This is the work surface of a gas stir-fry machine, 850 mm above the floor on a cabinet 380 wide and 760 deep; it meets food, water and grease, and must keep spills out of the control panel below its front edge, whose top is at 784. With x from the centreline and y back from the front panel, it takes a welded-in basin (bowl 288 × 242 outside, flange 324 × 278, centre y 155), M8 bolts at x ±135, y 330 and 430, and at ±108, 518, M6 burner studs at ±45, 392, an 18 mm gas inlet at 66, 392, M4 screws at ±98, 385, 9 mm grommets at ±24, 331, an 18 mm switch at −70, 518, a 20 mm socket at −140, 700 and a 24 × 6 lug at 156, 692. A 3 mm bearer beneath, from y 305 to 540, carries the bolted loads. We need 600 a year.

Spills decide the shape: one sheet runs from the rear edge to under the front, with no seam in between. It is 1.2 mm 304, laser-cut, folded four times and brushed. The bearer takes the bolted loads, so the sheet can stay thin.

At the rear an upstand rises 60 mm and turns back 18 mm, which stops liquid from running down behind. At the front a nose stands 40 mm forward, drops 65 mm over a 10 mm outside radius, and returns beneath. Drips therefore fall clear of the panel's top edge.

The basin's opening is 299 × 253. It clears the bowl by about 5 mm all round and leaves 12.5 mm of deck under the flange. M8 bolts get 9 mm holes. The gas inlet gets 27 mm, so that the burner can be lowered in with 4.5 mm to spare all round. Brushing also breaks the cut edges by 0.2 mm.

CAD program (CadQuery, mm):

```python
"""Deck."""

from math import cos, radians, sin, sqrt
import cadquery as cq

WIDTH = 380
DEPTH = 760
DECK = 850
PANEL_T = 1
DECK_T = 1.2
EDGE_BREAK = 0.2  # brushed onto the cut edges that a hand meets
PLATE_T = 3
TUBE = 30
FRAME_X = WIDTH / 2 - PANEL_T
NOSE_Y, NOSE_Z, NOSE_R = -40, 785, 10
UPSTAND_Y, UPSTAND_Z = 742, 910
BASIN_Y = 155
BOWL = (286, 240, 40)  # inside
LIP_R = 5
UPRIGHT_Y = 380
UPRIGHT_H = 225
SOLE_BOLT_X = 135
SOLE_BOLT_Y = 50
CAP_TOP = DECK + UPRIGHT_H
BLOCK_H = 32
PIVOT_Y, PIVOT_Z = 356, CAP_TOP + BLOCK_H
TILT = 60
STRUT_L = 425
CRANK_R, CRANK_ANGLE, ANCHOR_Z = 135, -5, 880  # the gas spring's upper pin: radius and angle about the tilt axis, from the rear upward; then the height of its lower pin, on the lug
ANCHOR_Y = PIVOT_Y + CRANK_R * cos(radians(CRANK_ANGLE + TILT)) + sqrt(STRUT_L**2 - (PIVOT_Z + CRANK_R * sin(radians(CRANK_ANGLE + TILT)) - ANCHOR_Z) ** 2)
LUG_W, LUG_T, LUG_X = 24, 6, FRAME_X - TUBE  # the lower pin's lug is welded to the side rail
REST_X = 108
REST_Y = 518
SWITCH_AT = (-70, REST_Y)
SWITCH_D = 18
DECK_SOCKET = (-140, 700)
SOCKET_D = 20
GUARD_SCREW = (98, 385)
MANIFOLD_Y = 392
NOZZLE_PITCH = 24
ROD_X = NOZZLE_PITCH
LEAD_Y = 331
BURNER_STUD_X = 45
PIPE_X = 66
INLET_D = 18

SOLE_BOLTS = [(x * SOLE_BOLT_X, UPRIGHT_Y + y * SOLE_BOLT_Y) for x in (-1, 1) for y in (-1, 1)]
RESTS = [(-REST_X, REST_Y), (REST_X, REST_Y)]
BURNER_STUDS = [(-BURNER_STUD_X, MANIFOLD_Y), (BURNER_STUD_X, MANIFOLD_Y)]
GUARD_SCREWS = [(x * GUARD_SCREW[0], GUARD_SCREW[1]) for x in (-1, 1)]
LEADS = [(-ROD_X, LEAD_Y), (ROD_X, LEAD_Y)]
LEAD_GROMMET = (9, 4, DECK_T + PLATE_T)
DECK_HOLES = [(9, SOLE_BOLTS + RESTS), (INLET_D + 9, [(PIPE_X, MANIFOLD_Y)]), (LEAD_GROMMET[0], LEADS), (SWITCH_D + 0.5, [SWITCH_AT])]  # through deck and bearer

# the folded sheet, with sharp bends
section = [
    (DEPTH, UPSTAND_Z),
    (UPSTAND_Y, UPSTAND_Z),
    (UPSTAND_Y, DECK),
    (NOSE_Y, DECK),
    (NOSE_Y, NOSE_Z),
    (-1, NOSE_Z),
    (-1, NOSE_Z + DECK_T),
    (NOSE_Y + DECK_T, NOSE_Z + DECK_T),
    (NOSE_Y + DECK_T, DECK - DECK_T),
    (UPSTAND_Y + DECK_T, DECK - DECK_T),
    (UPSTAND_Y + DECK_T, UPSTAND_Z - DECK_T),
    (DEPTH, UPSTAND_Z - DECK_T),
]
deck = cq.Workplane("YZ", origin=(-WIDTH / 2, 0, 0)).polyline(section).close().extrude(WIDTH)

# bend radii: the insides first, then the outsides
bends = [
    (section[10], DECK_T),
    (section[2], DECK_T),
    (section[8], NOSE_R - DECK_T),
    (section[7], DECK_T),
    (section[1], 2 * DECK_T),
    (section[9], 2 * DECK_T),
    (section[3], NOSE_R),
    (section[4], 2 * DECK_T),
]
for (y, z), radius in bends:
    deck = deck.edges(cq.selectors.NearestToPointSelector((0, y, z))).fillet(radius)

# openings for the basin and the lug
basin = (
    cq.Workplane("XY", origin=(0, BASIN_Y, DECK))
    .rect(BOWL[0] + 2 * LIP_R + 3, BOWL[1] + 2 * LIP_R + 3)
    .extrude(-DECK_T)
    .edges("|Z")
    .fillet(BOWL[2] + LIP_R + 1.5)
)
lug = (
    cq.Workplane("XY", origin=(LUG_X - LUG_T / 2, ANCHOR_Y, DECK))
    .rect(LUG_T + 0.4, LUG_W + 0.4)
    .extrude(-DECK_T)
)
deck = deck.cut(basin).cut(lug)

# break the outline and the openings on both faces; the edges through the sheet stay sharp
deck = (
    deck.faces()
    .filter(lambda face: any(abs(edge.Length() - DECK_T) < 0.01 for edge in face.Edges()))
    .edges()
    .filter(lambda edge: edge.Length() > DECK_T + 0.01)
    .chamfer(EDGE_BREAK)
)

# round holes, left as cut
for d, places in [*DECK_HOLES, (8.5, BURNER_STUDS), (4.5, GUARD_SCREWS), (SOCKET_D + 0.5, [DECK_SOCKET])]:
    holes = cq.Workplane("XY", origin=(0, 0, DECK)).pushPoints(places).circle(d / 2).extrude(-DECK_T)
    deck = deck.cut(holes)

result = deck
```
